A rover's suspension tube of 6061-T6 aluminium, 35 mm in diameter with a 2.5 mm wall, ends 100 mm short of a steering axis. This part joins it to the flat arm that carries the steering drive. Taking the tube's axis and end as datum, the arm's underside lies 29 mm above the axis, and its four M5 clearance holes are 7 and 39 mm back from the end, 16 mm to each side. The tube has a 6.1 mm cross hole, level, 11 mm back. With the wheel turned sideways, its 192 N push on the ground, 283 mm below, twists the joint with 54 N m. A cable leaves through the tube's open end. Eight are made a year, for damp and dusty ground.

The joint has to resist 54 N m of twist without heat, which would soften the tube. So the tube is bonded into a bore and pinned.

The block is milled from 6061-T6, 48 mm wide and 46 mm long. The bore is 35.1 mm, which leaves 0.05 mm all round for adhesive. Over about 5,060 mm² the twist makes 0.6 MPa in the bond. If the bond failed, the 6 mm pin would carry 54 / 0.035 = 1.5 kN in each of its two shear planes, 55 MPa.

The bore runs right through, so the cable can leave and the tube's end can be plugged. The top is flat for the arm. Its M5 holes are blind and leave 1.4 mm of metal to the bore at the nearest point, which keeps adhesive out of the threads. The lower corners are bevelled 10 mm, where the round bore leaves metal to spare.

The part in build123d (millimetres):

```python
"""End block.

The origin lies on the ground below the steering axis. z is up, and y runs back along the tube, whose end is at y = 100 and whose axis is at z = 283.
"""

from typing import NamedTuple
from build123d import *

BOND = 0.05
LEAD_IN = 0.5
HUB_Z = 17
MOUNT_Z = 55
LEG_TOP = 274
STEER_Z = LEG_TOP - HUB_Z  # height from which the steering drive's HUB_Z and MOUNT_Z are measured
ARM_D = 35
ARM_Z = 283
END_W, END_NEAR, END_FAR, END_LOW, END_BEVEL, END_PIN_Y = 48, 100, 146, 259, 10, 111  # the block on the tube's end
END_TOP = STEER_Z + MOUNT_Z
END_SCREWS = [(x, y) for x in (-16, 16) for y in (107, 139)]
UP, DOWN = (0, 0, 1), (0, 0, -1)
HEAD = (Align.CENTER, Align.CENTER, Align.MAX)
PITCH = {2.5: 0.45, 3: 0.5, 4: 0.7, 5: 0.8, 6: 1, 8: 1.25, 16: 1.5}


class Holes(NamedTuple):
    """A pattern of like holes. d is the finished size, a thread's major diameter."""
    points: list
    along: tuple
    d: float
    depth: float
    kind: str = "drill"  # drill, tap, ream, or flat for a flat floor
    blind: bool = False
    countersink: float = 0
    counterbore: tuple = ()


def tapped(m, points, along, depth, blind=False):
    return Holes(points, along, m, depth, "tap", blind)


def reamed(d, points, along, depth, blind=False):
    return Holes(points, along, d, depth, "ream", blind)


def pilot_hole(holes):
    """Diameter and depth of what is drilled before tapping or reaming."""
    if holes.kind == "tap":
        return round(holes.d - PITCH[holes.d], 1), holes.depth + 2 * PITCH[holes.d] * holes.blind
    if holes.kind == "ream":
        return round(holes.d - 0.2, 1), holes.depth + holes.blind
    return holes.d, holes.depth


def drill(table):
    for holes in table:
        with Locations(*[Plane(p, z_dir=-Vector(holes.along)) for p in holes.points]):
            Cylinder(holes.d / 2, holes.depth, align=HEAD, mode=Mode.SUBTRACT)
            if holes.blind and holes.kind in ("tap", "ream"):
                d, depth = pilot_hole(holes)
                Cylinder(d / 2, depth, align=HEAD, mode=Mode.SUBTRACT)
            if holes.countersink:
                Cone(0, holes.countersink / 2, holes.countersink / 2, align=HEAD, mode=Mode.SUBTRACT)
            if holes.counterbore:
                Cylinder(holes.counterbore[0] / 2, holes.counterbore[1], align=HEAD, mode=Mode.SUBTRACT)


def lead_in(d, at, way=UP, size=LEAD_IN):
    """The chamfer at the mouth of a bore that opens that way."""
    with Locations(Plane(at, z_dir=way)):
        Cone(d / 2 - 2 * size, d / 2 + size, 3 * size, align=HEAD, mode=Mode.SUBTRACT)


def level(points, z, shift=(0, 0)):
    return [(x + shift[0], y + shift[1], z) for x, y in points]


ARM_SEAT = ARM_D + 2 * BOND
END_OUTLINE = [(END_BEVEL - END_W / 2, END_LOW), (END_W / 2 - END_BEVEL, END_LOW), (END_W / 2, END_LOW + END_BEVEL), (END_W / 2, END_TOP), (-END_W / 2, END_TOP), (-END_W / 2, END_LOW + END_BEVEL)]
END_BLOCK_HOLES = [tapped(5, level(END_SCREWS, END_TOP), DOWN, 14.5, blind=True), reamed(6, [(END_W / 2, END_PIN_Y, ARM_Z)], (-1, 0, 0), END_W)]


def polygon(points):
    with BuildSketch() as shape:
        Polygon(*points, align=None)
    return shape.sketch


def tube_seat(x, ys):
    """The bore that the rocker tube is bonded in, with a lead-in at each end."""
    drill([Holes([(x, ys[0], ARM_Z)], (0, 1, 0), ARM_SEAT, ys[1] - ys[0])])
    for y, way in zip(ys, (-1, 1)):
        lead_in(ARM_SEAT, (x, y, ARM_Z), (0, way, 0))


with BuildPart() as end:
    extrude(Plane.XZ.offset(-END_NEAR) * polygon(END_OUTLINE), END_FAR - END_NEAR, dir=(0, 1, 0))
    tube_seat(0, (END_NEAR, END_FAR))
    drill(END_BLOCK_HOLES)

result = end.part
```
